- A key that stays in the door of a fuse switch. A quarter turn by hand secures the closed door, and the key then carries a wire seal or tag.
- Datum: the door's front face, measured back along the key's axis.
- The door has a recess 14 × 8.2 mm and 5.5 deep; the key may not stand out of it.
- From there to 17 back runs a guide with a 4.5 mm round hole, widened by a slot 2.5 wide and 7.8 high.
- The fixed part of the switch has a keeper 2.4 to 4 mm to one side of the axis. Its rear face is 46 back.
- The key must stay where it is turned, and must not fall out when the door is off.
- Live parts are near, so it has to insulate. 30,000 a year.

The key is one moulding in PA6-GF30, because a metal shaft would reach in among live parts. It is parted through its axis, so wing, shaft and bit need no slides.

The wing is 6.4 mm wide and 3.6 thick, and ends 0.3 mm inside the door's face. A 1.6 mm hole through it takes the seal wire.

The shaft is 4 mm round and runs to 46 mm back, where the bit begins. The bit is 2 × 7.4 mm. Upright, it goes through the guide's slot when the key is put in, and passes the keeper as the door closes. Turned, it reaches 3.7 mm to each side and laps the back of the keeper by 1.3 mm.

Just behind the guide the shaft has a groove, 3.2 mm across at its bottom, for a standard clip. The clip keeps the key in the door. An O-ring of 1.5 mm cord, squeezed into the 1.1 mm between guide and clip, gives the friction that holds the key where it is left.

The part in CadQuery (millimetres):

```python
"""Lock. Quarter-turn key with an eye for a tag; its bit turns behind the keeper.

y runs back along the key's axis; y = 0 lies 40 mm behind the door's front face.
"""

import cadquery as cq

CHAMBER_Y = (-9.5, 6)
FRONT = -40
LOCK_SEAT = -34.5
LOCK_D = 4
SLEEVE_END, BIT_Y, BIT_SIZE = -23, (CHAMBER_Y[1], CHAMBER_Y[1] + 3), (2, 7.4)
RING_ROOM = 1.1
CLIP_Y, CLIP_GROOVE, CLIP_D, CLIP_THICK = SLEEVE_END + RING_ROOM, 3.2, 7, 0.6  # DIN 6799

wing = (
    cq.Workplane("XY", origin=(0, (FRONT + 0.3 + LOCK_SEAT) / 2, 0))
    .box(3.6, LOCK_SEAT - (FRONT + 0.3), 6.4)
    .edges("|X and <Y")
    .fillet(2.6)
    .faces(">X")
    .workplane(origin=(0, LOCK_SEAT - 2.7, 0))
    .hole(1.6)
)

# The XZ workplane faces -y, so negative lengths run towards the bit
shaft = (
    cq.Workplane("XZ", origin=(0, LOCK_SEAT, 0))
    .circle(LOCK_D / 2)
    .extrude(-(BIT_Y[0] - LOCK_SEAT))
)
groove = (
    cq.Workplane("XZ", origin=(0, CLIP_Y - 0.1, 0))
    .circle(CLIP_D / 2)
    .circle(CLIP_GROOVE / 2)
    .extrude(-(CLIP_THICK + 0.1))
)
bit = (
    cq.Workplane("XY", origin=(0, sum(BIT_Y) / 2, 0))
    .box(BIT_SIZE[0], BIT_Y[1] - BIT_Y[0], BIT_SIZE[1])
)

lock = wing.union(shaft).cut(groove).union(bit)

result = lock
```
